Plug-in board that drives the two rear motors of a small rover. It sits on the main board's Arduino headers. Datum: the first digital pin's x, and the middle between the header rows; x points rearward.

- Digital row at y = -24.13: eight pins from x = 0 and eight from x = 21.84, pitch 2.54 mm.
- Opposite row at y = 24.13: six analogue pins from x = 0, six power pins from x = 17.78.
- Rails stand at y = ±30, and 1.3 mm motor leads pass down inside them.
- Two motors, 0.9 A each when held, on screw terminals whose wires leave rearward; also a terminal for a separate supply, with a way to select it.
- The digital pins must stay usable from above, and a three-wire servo must plug in at an analogue pin.
- 1,000 a year.

The header rows fix most of the layout, so the free choices are the outline and where the added connectors go. It is a drilled FR4 circuit board, 1.6 mm thick.

At 54 mm wide it has 2.9 mm of board outside each header row and 3 mm to each rail, enough for a 1.3 mm lead. It is 56 mm long. The last digital pin is at x = 39.6, so the terminals stand at x = 46.8, with the rear edge just beyond their wire side. Four poles at 5 mm pitch take the motors and two more the supply. A block of 2 x 3 pins beside them takes the jumpers that select it.

New sockets for the digital pins sit one pitch inside their row, because the pins' solder joints occupy the row itself. Three rows of six pins next to the analogue header give ground, 5 V and signal in line, as a servo plug needs.

The model, in build123d:

```python
"""Shield board. Here x = 0 is the middle of the main board, so the brief's datum, the first digital pin, is at x = 17.2; y is as in the brief."""

from build123d import *

BOARD_T = 1.6
PITCH, PIN_HOLE = 2.54, 1
HEADER_Y, HEADER_X = 9.5 * PITCH, 17.2  # Arduino shield pattern: the rows, and pins D0 and A5
DIGITAL_X = (HEADER_X + 3.5 * PITCH, HEADER_X + 12.1 * PITCH)
ANALOG_X, POWER_X, SHIELD_POWER_X = HEADER_X + 2.5 * PITCH, HEADER_X + 10.5 * PITCH, HEADER_X + 9.5 * PITCH
TERMINAL_PITCH = 5
TERMINAL_HOLE = 1.3
SHIELD_X, SHIELD_W, SHIELD_R = (12.5, 68.5), 54, 1.5
SERVO_HEADER = (ANALOG_X, 15.2)  # ground, 5 V and A0 to A5 on one grid: it takes the servo's plug, as the shield covers the main board's servo pins
SHIELD_TERMINAL_X, SHIELD_SUPPLY_Y = 64, 21.5
SUPPLY_HEADER = (54, 20.5)  # its two jumpers give the shield's bridge VIN


def row(middle, count, pitch=PITCH):
    return [middle + (k - (count - 1) / 2) * pitch for k in range(count)]


MAIN_SOCKETS = [(DIGITAL_X[0], -HEADER_Y, 8), (DIGITAL_X[1], -HEADER_Y, 8), (ANALOG_X, HEADER_Y, 6), (POWER_X, HEADER_Y, 8)]
SHIELD_HEADERS = [*MAIN_SOCKETS[:3], (SHIELD_POWER_X, HEADER_Y, 6)]
SHIELD_SOCKETS = [(x, PITCH - HEADER_Y, 8) for x in DIGITAL_X]
SUPPLY_PINS = [(SUPPLY_HEADER[0], y, 3) for y in row(SUPPLY_HEADER[1], 2)]
SERVO_PINS, ANALOG_LANDS = [(SERVO_HEADER[0], y, 6) for y in row(SERVO_HEADER[1], 3)], [(ANALOG_X, HEADER_Y - PITCH, 6)]


def pin_holes(strips):
    return [(x, y) for middle, y, count in strips for x in row(middle, count)]


with BuildPart() as board:
    with BuildSketch():
        with Locations((sum(SHIELD_X) / 2, 0)):
            RectangleRounded(SHIELD_X[1] - SHIELD_X[0], SHIELD_W, SHIELD_R)
        with Locations(*pin_holes(SHIELD_HEADERS + SHIELD_SOCKETS + SUPPLY_PINS + SERVO_PINS + ANALOG_LANDS)):
            Circle(PIN_HOLE / 2, mode=Mode.SUBTRACT)
        with Locations(*[(SHIELD_TERMINAL_X, y) for y in row(0, 4, TERMINAL_PITCH) + row(SHIELD_SUPPLY_Y, 2, TERMINAL_PITCH)]):
            Circle(TERMINAL_HOLE / 2, mode=Mode.SUBTRACT)
    extrude(amount=BOARD_T)

result = board.part
```
